A survey aircraft lands on rough grass, and its painted ABS shell, 1.55 mm thick, would wear through at the lower starboard corner behind the parachute bay. This part takes the scrapes there.

Sizes are from the body's centreline and thrust line. Where the protected zone begins, the upright side is 89.1 mm out, the belly 96.3 mm down at the centre, and the corner radius 29.8 mm. A hundred millimetres further aft they are 85.3, 89.0 and 28.9 mm. The belly rises 3° outwards. When the aircraft rocks on to this corner, its whole weight of 170 N can rest here. Stones, wet grass and some fuel are to be expected. It must not need holes in the shell, and 50 are wanted a year.

The shell curves round the corner and tapers aft at the same time, so a strip of flat stock would touch it only in places. Sintered PA12 is made to that exact shape, needs no mould at 50 a year, and is tough against stones.

The pad stands 4 mm off the shell, which gives it something to wear before the ABS is reached. Its inner face follows the shell with a 0.1 mm gap for epoxy, so no holes are needed and the whole face is bonded.

It is 40 mm long. It begins under the belly, 55 mm from the centreline, wraps the corner, and ends on the side 42 mm below the thrust line. Both the ground and a sideways knock therefore meet the pad first. Spread over even 100 mm² of contact, 170 N is 1.7 MPa. The edges are left square.

The model, in CadQuery:

```python
"""Starboard bumper.

x runs to port from the centreline, y aft from the wing's nose, z up from the thrust line.
The protected zone begins at y = 715.
"""

import math
import cadquery as cq


def tan(a):
    return math.tan(math.radians(a))


TAPER_Y, END_Y, TAPER_BLEND = 640, 1640, 200
BODY, TAIL_END = (90, -98, 88, 30), (35, 8, 79, 17)  # half width, belly, top, corner radius
DRAFT = 3
GLUE = 0.1
BUMPER_Y = (715, 755)


def block(x, y, z):
    """A box between two values on each axis."""
    size = [r[1] - r[0] for r in (x, y, z)]
    return cq.Workplane("XY").box(*size, centered=False).translate((x[0], y[0], z[0]))


def station(y):
    """Half width, belly, top and corner radius at y: parallel, then blending into a straight taper."""
    run = max(y - TAPER_Y, 0)
    share = (run * run / (2 * TAPER_BLEND) if run < TAPER_BLEND else run - TAPER_BLEND / 2) / (END_Y - TAPER_Y - TAPER_BLEND / 2)
    return tuple(a + (b - a) * share for a, b in zip(BODY, TAIL_END))


def body_section(w, low, high, r, inset=0.0, past=0.0):
    """Flat sides and round corners; top and belly fall away from the seam by the draft."""
    w, low, high, r, slope = w - inset, low + inset, high - inset, r - inset, tan(DRAFT)
    half = [(-past, low - past * slope), (w, low + w * slope), (w, high - w * slope), (-past, high + past * slope)]
    return cq.Sketch().polygon([*half, half[0]]).vertices(">X").fillet(r).reset()


def body_loft(stations, inset=0.0, past=0.0):
    """The port half of the fuselage, lofted through its sections at the given y values."""
    sections = [
        body_section(*station(y), inset, past).moved(cq.Location((0, 0, -y)))
        for y in stations
    ]
    return cq.Workplane("XZ").placeSketch(*sections).loft()


hull = body_loft(range(TAPER_Y, TAPER_Y + TAPER_BLEND + 1, TAPER_BLEND // 2), -GLUE, 2)

pad = (
    body_loft(BUMPER_Y, -4)
    .cut(hull)
    .intersect(block((55, 100), BUMPER_Y, (-110, -42)))
    .mirror("YZ")
)

result = pad
```
